- A short upright that carries a lamp's bulb holder and shade from the end of a horizontal arm.
- Datum: the point where the two axes cross.
- The arm is a steel tube, 12.7 mm outside and 10.3 mm inside, cut at 45 degrees. The two should look like one tube turning a sharp corner, with no visible fastener.
- The holder's seat is 35 mm above the datum. A 1/8-27 IPS nipple, 10.3 mm across its thread, enters 12.5 mm from there.
- A flat mains cord, 6.3 × 3.6 mm, in protective sleeving, turns the corner inside.
- The head weighs 0.8 kg and is centred above.
- Dry rooms; 1,200 a year.

The arm's own tube cannot be used here: its 10.3 mm bore is already as wide as the nipple's thread. This piece keeps the 12.7 mm outside but has a 1.7 mm wall. The resulting 9.3 mm bore is right for tapping 1/8-27 IPS, and 1.2 mm of wall remains outside the thread.

The thread is 15 mm deep, so the nipple's 12.5 mm enter without reaching its end.

At the corner the bore is opened to 10.3 mm, up to 14 mm above the datum. It then matches the arm's bore, and the cord meets no step at the turn. A drill-point taper leads into the narrower part above.

S235 tube is sawn square at the top and at 45 degrees below, then welded to the arm. The joint is dressed, and both pieces are polished and plated together.

The model, in CadQuery:

```python
"""Riser."""

import cadquery as cq

ARM_D = 12.7
RISER_H = 35
ARM_WALL, RISER_WALL, RISER_MOUTH = 1.2, 1.7, 14  # the riser is opened to the arm's bore above the mitre
ARM_BORE = ARM_D - 2 * ARM_WALL
IPS_D = 10.3
RISER_THREAD = 15

mouth = (
    cq.Workplane("XZ")
    .polyline([
        (0, RISER_MOUTH - RISER_H),
        (ARM_BORE / 2, RISER_MOUTH - RISER_H),
        (ARM_BORE / 2, RISER_MOUTH),
        (0, RISER_MOUTH + 0.3 * ARM_BORE),
    ])
    .close()
    .revolve(360, (0, 0, 0), (0, 1, 0))
)

# mitre
mitre = (
    cq.Workplane("YZ")
    .polyline([(-2 * ARM_D, -2 * ARM_D), (2 * ARM_D, -2 * ARM_D), (2 * ARM_D, 2 * ARM_D)])
    .close()
    .extrude(ARM_D, both=True)
)

riser = (
    cq.Workplane("XY", origin=(0, 0, -ARM_D))
    .circle(ARM_D / 2)
    .circle(ARM_D / 2 - RISER_WALL)
    .extrude(RISER_H + ARM_D)
    .faces(">Z")
    .workplane(origin=(0, 0, RISER_H))
    .hole(IPS_D, RISER_THREAD)
    .cut(mouth)
    .cut(mitre)
)

result = riser
```
